- One folding tool for two jobs: it lifts crown caps (32 mm across, on 26 mm mouths) and turns screws with slots of 0.8 to 1.0 mm.
- Pivot: a 2.42 mm pin, the datum. Open, the tool points along +x, out of the handle's tail.
- Gap between the plates: 1.9 mm.
- A spring lies on the +y side of the open tool. It should rest 3.6 mm from the pivot, open and shut, and be lifted 1 mm between. Its end stops a shoulder 4.5 mm from the pivot. Toward the handle its foot ends at 4.5 mm too; 7 to 9 mm out, over the folded lip, the spring's underside lies about 5.6 mm above the pivot.
- It folds through 175 degrees. Another folded tool's tip then lies 39.9 mm from the pivot, and the handle's rim runs 6.9 mm below it.
- A thumbnail opens it.
- 300,000 a year; wet with drinks.

Both jobs fit one tool because the arm that bears on the cap can also end in the screwdriver. The lip that catches the skirt is near the pivot, at about x = 9. The cap, 6 mm high, bears on the corner where the mouth ends, some 15 mm further out and near the middle of a 32 mm cap. The tip, some 21 mm from the lip, then stands about 1.5 mm above the cap. A curved mouth between them gives the cap's edge room.

The tip is ground on one face at 10 degrees down to 0.8 mm, for the narrowest slot. It is just under 4 mm wide. At 31 mm from the pivot it stays well clear of the other folded tool.

Toward the handle the tang has flats at 3.6 mm, a 4.6 mm round butt and the stop shoulder. When folded, the spine stands about 2 mm outside the rim and carries a nail nick 11.5 mm long.

It is blanked from 1.9 mm strip of 420 stainless with the pin hole pierced, hardened to 50 HRC so that the driver tip is tough, and ground to 1.84 mm.

The part in CadQuery (millimetres):

```python
"""Cap lifter."""

from math import cos, radians, sin, tan
import cadquery as cq


def turned(x, y, angle):
    a = radians(angle)
    return x * cos(a) - y * sin(a), x * sin(a) + y * cos(a)


THICK = 1.9
PLAY = 0.06  # a tool is ground so much thinner than its spring
THICK_T = THICK - PLAY
PIN_HOLE = 2.5
HEAD_SHUT = -5
FLAT = 3.6
BUTT_R = 4.6
SHOULDER = 4.5
BUTT = [(*turned(-2.95, FLAT, -HEAD_SHUT), 0.5), (-BUTT_R / cos(radians(38)), 0, BUTT_R), (-2.95, -FLAT, 0.5), (SHOULDER, -FLAT, 0.5)]
NICK_TILT = 30
DRIVER_TIP, DRIVER_TIP_T, DRIVER_TIP_ANGLE = [(30.2, -2.3), (31.1, 1.4)], 0.8, 10  # for a slot of 0.8 to 1.0 (ISO 2380)
CAP_LIFTER = [*[(x, -y, r) for x, y, r in BUTT], (SHOULDER, 8.1, 0.5), (22, 7.7, 4), (31.1, 1.4, 0.6), (30.2, -2.3, 0.6), (24.1, -1.7, 2), (11.8, 5.2, 4.5), (6.7, 0.7, 3), (7, -1.7, 0.5), (9.1, -2.9, 0.6), (7.3, -5, 1.4), (*turned(SHOULDER, -FLAT, HEAD_SHUT), 1)]
CAP_NICK = (16.8, 6.2, 11.5, 0.45, 176)


def outline(corners):
    """A closed profile through the corners (x, y, radius), each one rounded."""
    profile = cq.Workplane("XY")
    points = [cq.Vector(x, y, 0) for x, y, _ in corners]
    for i, (_, _, r) in enumerate(corners):
        p = points[i]
        back = (points[i - 1] - p).normalized()
        ahead = (points[(i + 1) % len(points)] - p).normalized()
        half = back.getAngle(ahead) / 2
        start, end = p + back * (r / tan(half)), p + ahead * (r / tan(half))
        middle = p + (back + ahead).normalized() * (r / sin(half) - r)
        profile = profile.lineTo(start.x, start.y) if i else profile.moveTo(start.x, start.y)
        profile = profile.threePointArc((middle.x, middle.y), (end.x, end.y))
    return profile.close()


def plate(corners, thickness):
    """A blank with its pin hole."""
    return outline(corners).moveTo(0, 0).circle(PIN_HOLE / 2).extrude(thickness)


def bevel(edge, z, angle, before, after):
    """What the wheel takes off: the metal lies left of the edge and rises from z at that angle (the underside, if negative)."""
    a, b = [cq.Vector(x, y, z) for x, y in edge]
    along = (b - a).normalized()
    left = cq.Vector(0, 0, 1).cross(along)
    rise, slope = THICK if angle > 0 else -THICK, tan(radians(angle))
    return (
        cq.Workplane(cq.Plane(origin=a - along * before, xDir=left, normal=along))
        .polyline([(-0.8, -0.8 * slope), (rise / slope, rise), (-0.8, rise)])
        .close()
        .extrude((b - a).Length + before + after)
    )


def nick_arc(length, depth):
    """Radius and depth of the arc on which the leaning vee cutter dips into the face."""
    dip = depth / cos(radians(NICK_TILT))
    return (length ** 2 / 4 + dip ** 2) / (2 * dip), dip


def nick(spec, z):
    """A nail nick in the face at z: a steep wall toward the spine, and a shallow floor."""
    x, y, length, depth, angle = spec
    radius, dip = nick_arc(length, depth)
    return (
        cq.Workplane("YZ")
        .polyline([(0, radius), (-2, radius - 2), (2, radius - 2)])
        .close()
        .revolve(360, (0, 0, 0), (1, 0, 0))
        .translate((0, 0, radius - dip))
        .rotate((0, 0, 0), (1, 0, 0), -NICK_TILT)
        .rotate((0, 0, 0), (0, 0, 1), angle)
        .translate((x, y, z))
    )


result = (
    plate(CAP_LIFTER, THICK_T)
    .cut(nick(CAP_NICK, THICK_T))
    .cut(bevel(DRIVER_TIP, THICK_T - DRIVER_TIP_T, -DRIVER_TIP_ANGLE, 3, 5))
)
```
